- Walls in three main lugs that stay live at 480 V. A 12.5 mm ball must not reach them once cables and cover are fitted.
- Datum: panel's middle, outer face of a steel tray wall, back of the box; y toward the cables, z outward, mm.
- Lugs and bolts: x -88.6 to 142.6, up to y 118.8.
- Tray wall: 4 mm holes at x -109 and 162, z 159; a liner covers it up to z 140. From x -94 to 147 its top is folded out to y 22, at z 180, as a ledge for the cover.
- Fibre barrier at y 24.8 to 26.3, its flap up to z 128; slots 4 wide at x -96 and 149, z 30 to 48.
- Cables: pairs of 2/0 AWG to 500 kcmil, each up to 26 across, at 26 pitch, centred at x -49.5, 33 and 115.5, z 121.5.
- Screwed cover: lies at z 180, slopes down at 45 degrees from y 82. Two tabs, 20 x 2, pass the end wall at x -8.3 and 74.3, z 141.
- 1,000 a year, indoors.

Three sides need closing; the tray and barrier form the fourth. One sheet of flame-retardant polycarbonate, 2 mm thick, is die-cut and folded hot into a U with two flanges.

The inside is 243 mm wide, which leaves 6.4 mm beside the bolts on the left and 5.4 mm beside the lug on the right. The end wall's inner face, at y 122, clears the last bolt heads by 3.2 mm. The lower edge stops 3 mm above the back, far too little for the 12.5 mm ball.

Three ports, 54 x 28 mm, each take a pair of cables. The thickest, 26 mm across at 26 mm pitch, would fill ports of 52 x 26 mm with no play; these leave them 1 mm all round. A port with only one cable must be blanked. The gaps round cables thinner than 23 mm must be closed too, as two that lie low against the port's ends let the ball pass between and above them. Even when centred, two of 2/0 AWG, about 13.5 mm across, leave 12.5 mm between them and more above and below, so the ball gets through. The model still lacks anything to blank a port or close these gaps.

Two push rivets hold the flanges to the tray, and two tabs stand in the barrier's slots, so it needs no screws near the lugs. The side walls step over liner and barrier with 1 mm to spare. Their upper edges follow the cover's slope, and two slots of 22 x 6 mm in the end wall take its tabs.

CAD program (CadQuery, mm):

```python
"""Lug shroud. Walls round the main lugs, down to the back.

Origin: on the tray wall's outer face, level with its ledge, 180 above the brief's datum.
Heights such as LEDGE_Z count from 7 behind that datum.
"""

from math import radians, tan
import cadquery as cq

BEND_R = 2
PITCH = 34.925  # one pole space, 1 3/8 in
MID_Y = -84.5  # middle of the interior
LAST_ROW = 16  # pole spaces to each side of the middle one
STUD_Y = (LAST_ROW + 0.5) * PITCH
CROSS_OUT = 41
END_Y = STUD_Y + CROSS_OUT
TAB_Z = 125
BARRIER_T = 1.5
BAR_T, BAR_H, BAR_LOW = 8, 80, 32.5  # of the phase bars that carry the lugs
BAR_TOP = BAR_LOW + BAR_H
BAR_PITCH = 82.55
STRAP_T = 4
BAR_FACES = [STRAP_T + BAR_PITCH * i for i in (-1, 0, 1)]  # left faces of the three phase bars
LUG_Z = 80
LUG_LIFT, LUG_OFFSET = 2, 21  # the barrels stand to the right of their bar
BARREL_PITCH = 26
BARREL_Z = 14
SHROUD_T, SHROUD_X, SHROUD_L = 2, (-96, 149), 123  # middles of its side walls, and of its end wall from the surge tray
SHROUD_LOW, SHROUD_CORNER_TOP, SHROUD_END_TOP, SHROUD_PLAY, SHROUD_RELIEF = 10, 145, 154, 1, 7
SHROUD_FLANGE, SHROUD_RIVET_OUT, SHROUD_RIVET_Z = 22, 13, 166
SHROUD_TAB_L, SHROUD_TAB_Z, CABLE_PORT = 7, (38, 54), 28  # its tabs stand in the top barrier; two cables of 26 pass each port with 1 to spare all round
LUG_COVER_KNEE = 82
LUG_COVER_SLOPE = 45
LUG_COVER_SLOT = (22, 6)
FLAP_TOP = 135
TRAY_Y, TRAY_L, TRAY_W = 378, 260, 444
TRAY_WALL_H = 62
LINER_FAR_H = 22
PUSH_RIVET_HOLE = 4
LUG_SEAT = BAR_TOP + LUG_LIFT - LUG_Z
TRAY_END, LEDGE_Z = TRAY_Y + TRAY_L / 2, TAB_Z + TRAY_WALL_H
SHROUD_RIVETS = [(x + s * SHROUD_RIVET_OUT, SHROUD_RIVET_Z) for s, x in zip((-1, 1), SHROUD_X)]  # x, z
LUG_MIDDLES = [x + BAR_T + LUG_OFFSET for x in BAR_FACES]
BETWEEN_LUGS = [x + BAR_PITCH / 2 for x in LUG_MIDDLES[:-1]]


t, (left, right) = SHROUD_T / 2, SHROUD_X
heel, corner = MID_Y + END_Y + BARRIER_T + SHROUD_PLAY - TRAY_END, SHROUD_L - SHROUD_RELIEF
slope = tan(radians(LUG_COVER_SLOPE))
foot = LEDGE_Z - (corner - LUG_COVER_KNEE) * slope

# the folded sheet
shroud = (
    cq.Workplane("XY")
    .polyline([
        (left - SHROUD_FLANGE, 0), (left + t, 0), (left + t, SHROUD_L - t),
        (right - t, SHROUD_L - t), (right - t, 0), (right + SHROUD_FLANGE, 0),
        (right + SHROUD_FLANGE, SHROUD_T), (right + t, SHROUD_T), (right + t, SHROUD_L + t),
        (left - t, SHROUD_L + t), (left - t, SHROUD_T), (left - SHROUD_FLANGE, SHROUD_T),
    ])
    .close()
    .extrude(-(LEDGE_Z - SHROUD_LOW))
)
shroud = shroud.edges("|Z exc (<X or >X or <Y or >Y)").fillet(BEND_R)
shroud = shroud.edges("(|Z and (<Y or >Y)) exc (<X or >X)").fillet(BEND_R + SHROUD_T)

# the slope under the cover; steps over the tray's liner and the top barrier
side = cq.Workplane("YZ", origin=(0, 0, -LEDGE_Z))
cover_gap = (
    side.polyline([
        (LUG_COVER_KNEE, LEDGE_Z), (corner, foot), (corner, SHROUD_CORNER_TOP),
        (SHROUD_L + t, SHROUD_CORNER_TOP), (SHROUD_L + t, LEDGE_Z),
    ])
    .close()
    .extrude(TRAY_W / 2, both=True)
)
liner_step = side.rect(SHROUD_RELIEF, TAB_Z + LINER_FAR_H + SHROUD_PLAY, centered=False).extrude(TRAY_W / 2, both=True)
barrier_step = side.rect(heel, FLAP_TOP + SHROUD_PLAY, centered=False).extrude(TRAY_W / 2, both=True)
shroud = shroud.cut(cover_gap).cut(liner_step).cut(barrier_step)

# tabs
tab_low, tab_high = SHROUD_TAB_Z
for x in SHROUD_X:
    tab = cq.Workplane("XY", origin=(x - t, heel - SHROUD_TAB_L, tab_low - LEDGE_Z)).box(
        SHROUD_T, SHROUD_TAB_L, tab_high - tab_low, centered=False
    )
    shroud = shroud.union(tab)

# crest of the end wall
crest = cq.Workplane("XY", origin=(left + SHROUD_RELIEF, SHROUD_L - t, SHROUD_CORNER_TOP - LEDGE_Z)).box(
    right - left - 2 * SHROUD_RELIEF, SHROUD_T, SHROUD_END_TOP - SHROUD_CORNER_TOP, centered=False
)
shroud = shroud.union(crest)

# cable ports, and slots for the lug cover
end_wall = cq.Workplane("XZ", origin=(0, SHROUD_L, -LEDGE_Z))
cover_knee = LUG_COVER_KNEE + t * tan(radians(LUG_COVER_SLOPE / 2)) + SHROUD_PLAY / 2
slot_z = LEDGE_Z + t - (SHROUD_L - cover_knee) * slope
ports = (
    end_wall.pushPoints([(x, LUG_Z + LUG_SEAT + BARREL_Z) for x in LUG_MIDDLES])
    .slot2D(BARREL_PITCH + CABLE_PORT, CABLE_PORT)
    .extrude(t, both=True)
)
cover_slots = end_wall.pushPoints([(x, slot_z) for x in BETWEEN_LUGS]).rect(*LUG_COVER_SLOT).extrude(t, both=True)
shroud = shroud.cut(ports).cut(cover_slots)

# rivet holes in the flanges
rivet_holes = (
    cq.Workplane("XZ", origin=(0, 0, -LEDGE_Z))
    .pushPoints(SHROUD_RIVETS)
    .circle(PUSH_RIVET_HOLE / 2)
    .extrude(-SHROUD_T)
)
result = shroud.cut(rivet_holes)
```
